Four push switches on a circuit board need keys that an operator can press through a thin, closed film. Datum: the inner face of the case front, with x and y from the case's centre.

The board lies 5.5 mm behind this face. The switches are 4.3 mm high and stand on it at y = -25, x = -27, -9, 9 and 27. In front of each is an opening in the case: a round one, 12.1 mm across, at x = -27, and 12.1 mm squares at the other three. The film's underside is 2.4 mm in front of the datum.

No key may hold its switch down at rest, rattle, or press its neighbour. A lamp 3.8 mm wide stands at (-27, -14), and the board's lower edge is at y = -33.5. Nothing but the case and the board is there to hold the keys. The air inside reaches 53 °C. Yearly quantity: 2,000.

One compression-moulded silicone piece carries all four keys, so nothing is loose and the rubber itself returns them.

The keys hang in a web 0.8 mm thick. Five ribs, 2 mm wide, stand on the board between and beside the keys. They are 5.5 mm deep, exactly the space behind the case front, so closing the case holds the pad. They also support the web on both sides of every key, which keeps a press from reaching the next one.

Each key is 11.5 mm wide and clears its opening by 0.3 mm. Its top rises 1.9 mm and ends in a 0.5 mm dome that just meets the film, so the finger's force arrives in the middle.

Under each key a pip 4 mm in diameter ends 0.2 mm above its switch, which leaves the switch free at rest. The web is 14.5 mm high and passes between the lamp and the board's edge. I estimate the pressing force at about 6 N, still to be tested.

CAD program (FreeCAD, mm):

```python
"""Keypad. Four keys on a web, whose ribs stand on the board; a pip under each key presses its switch."""

import FreeCAD as App
import Part
from FreeCAD import Vector

BEZEL_T = 2.5
FILM_T = 0.1
KEY_SIZE = 11.5
KEY_PITCH = 18
KEY_Y = -25
KEY_DOME = 0.5
KEYS = [((k - 1.5) * KEY_PITCH, KEY_Y) for k in range(4)]
BOARD_GAP = 5.5
TACT_H, TACT_GAP = 4.3, 0.2  # height of the switches under the keys, and the gap over them


def key_shapes(height):
    """The round power key and three square ones."""
    x, y = KEYS[0]
    keys = [Part.makeCylinder(KEY_SIZE / 2, height, Vector(x, y, 0))]
    for x, y in KEYS[1:]:
        corner = Vector(x - KEY_SIZE / 2, y - KEY_SIZE / 2, 0)
        square = Part.makeBox(KEY_SIZE, KEY_SIZE, height, corner)
        upright = [e for e in square.Edges if abs(e.Vertexes[0].Z - e.Vertexes[1].Z) > 1e-6]
        keys.append(square.makeFillet(1, upright))
    return keys


web, wide, rise = 0.8, KEY_SIZE + 3, BEZEL_T - FILM_T - KEY_DOME

length = 4 * KEY_PITCH + 2
pad = Part.makeBox(length, wide, web, Vector(-length / 2, KEY_Y - wide / 2, -web))
ribs = [
    Part.makeBox(2, wide, BOARD_GAP, Vector((k - 2) * KEY_PITCH - 1, KEY_Y - wide / 2, -BOARD_GAP))
    for k in range(5)
]
pip_h = BOARD_GAP - TACT_H - TACT_GAP
pips = [Part.makeCylinder(2, pip_h, Vector(x, y, -pip_h)) for x, y in KEYS]

domes = [Part.makeCone(KEY_SIZE / 2 - 0.5, 1.5, KEY_DOME, Vector(x, y, rise)) for x, y in KEYS]

result = pad.multiFuse(ribs + key_shapes(rise) + pips + domes).removeSplitter()
Part.show(result)
```
